- Driven wheel hub of a small indoor robot; it carries a rubber tyre and turns with its axle at 150 rpm.
- Datum: end face of the gear already on the axle; the wheel stops there. Distances run outward.
- Axle: steel, 2 mm, knurled, ends at 7.0.
- Housing wall from 0.3 to 1.5, with a 5.2 mm bore in which the wheel's inner end must run.
- Tyre: 6 wide, 22 outside, 16.4 bore unstretched; it must not walk off sideways.
- The whole wheel swivels about a vertical axis 7.3 inboard of the datum, inside a well of 42 diameter.
- Load 0.6 N; torque up to 7 mN m, where the tyre skids at a friction of 1.
- Dust and hair; grease at the bearing.
- 100,000 a year.

The wheel is also the axle's bearing on this side, so I mould it in nylon, which runs well greased. A 5 mm journal, 1.7 mm long, turns in the housing's 5.2 mm bore; the shoulder behind it clears the wall by 0.2 mm.

The 1.94 mm bore is a press on the knurled axle, 7 mm long, which carries the 7 mN m without a key.

The tyre's seat is 17 mm across, so its 16.4 mm bore is stretched by 0.6. Flanges of 18.6 and 18.4 mm on either side keep it from walking off. That groove needs two slides in the mould.

A 1.2 mm web and five ribs join hub and rim. The hub ends level with the axle, and the wheel with its tyre stays within 20 mm of the swivel axis, inside the well's 21.

The model, in FreeCAD:

```python
"""Drive wheel."""

from math import radians, tan

import FreeCAD as App
import Part
from FreeCAD import Vector

THIN = 1.2
DRAFT = 0.8
PRESS = 0.06
SHAFT_D = 2
PRESS_BORE = SHAFT_D - PRESS
TYRE_W = 6
WHEEL_RIM_D = 17
WHEEL_RIBS = 5
JOURNAL_D = 5
WHEEL_SHOULDER = 1.7
WHEEL_FLANGE = 3
WHEEL_LIP = 0.9
WHEEL_HUB_L = 7


def spun(points):
    """A profile of (r, z) corners, revolved about z."""
    corners = [Vector(r, 0, z) for r, z in points]
    face = Part.Face(Part.makePolygon(corners + corners[:1]))
    return face.revolve(Vector(0, 0, 0), Vector(0, 0, 1), 360)


def bore(d, z0, z1, lead=0.3):
    """A straight pin hole through the part, with a lead-in at z0 and z1."""
    r = d / 2
    return spun([(0, z0), (r + lead, z0), (r, z0 + lead), (r, z1 - lead), (r + lead, z1), (0, z1)])


def rib(a, b, angle, z0, z1, t=1.0):
    """An upright radial rib from radius a to b, t thick at its root z0."""
    d = (z1 - z0) * tan(radians(DRAFT))
    # the wedge narrows along y, so it is stood up afterwards
    bar = Part.makeWedge(a, z0, -t / 2, -t / 2 + d, a + d,
                         b, z1, t / 2, t / 2 - d, b - d)
    bar.rotate(Vector(0, 0, 0), Vector(1, 0, 0), 90)
    bar.rotate(Vector(0, 0, 0), Vector(0, 0, 1), angle)
    return bar


def wheel(hub_d):
    """z = 0 is the inner end of the journal. The tyre lies between two flanges."""
    r, end, web = WHEEL_RIM_D / 2, WHEEL_FLANGE + TYRE_W, WHEEL_FLANGE - 1
    hub = spun([(0, 0), (JOURNAL_D / 2 - 0.3, 0), (JOURNAL_D / 2, 0.3), (JOURNAL_D / 2, WHEEL_SHOULDER),
                (3.5, WHEEL_SHOULDER), (3.6, web), (r + 0.8, web), (r + 0.8, WHEEL_FLANGE),
                (r, WHEEL_FLANGE), (r, end), (r + 0.7, end), (r + 0.7, end + 0.4),
                (r + 0.2, end + WHEEL_LIP), (r - 1.05, end + WHEEL_LIP), (r - THIN, web + THIN),
                (hub_d / 2 + 0.1, web + THIN), (hub_d / 2, WHEEL_HUB_L), (0, WHEEL_HUB_L)])
    ribs = [rib(hub_d / 2 - 0.3, r - 0.8, angle, web + 1, WHEEL_HUB_L - 1, 0.9)
            for angle in range(0, 360, 360 // WHEEL_RIBS)]
    return hub.multiFuse(ribs).removeSplitter()


def make_drive_wheel():
    return wheel(5).cut(bore(PRESS_BORE, 0, WHEEL_HUB_L)).removeSplitter()


result = make_drive_wheel()
Part.show(result)
```
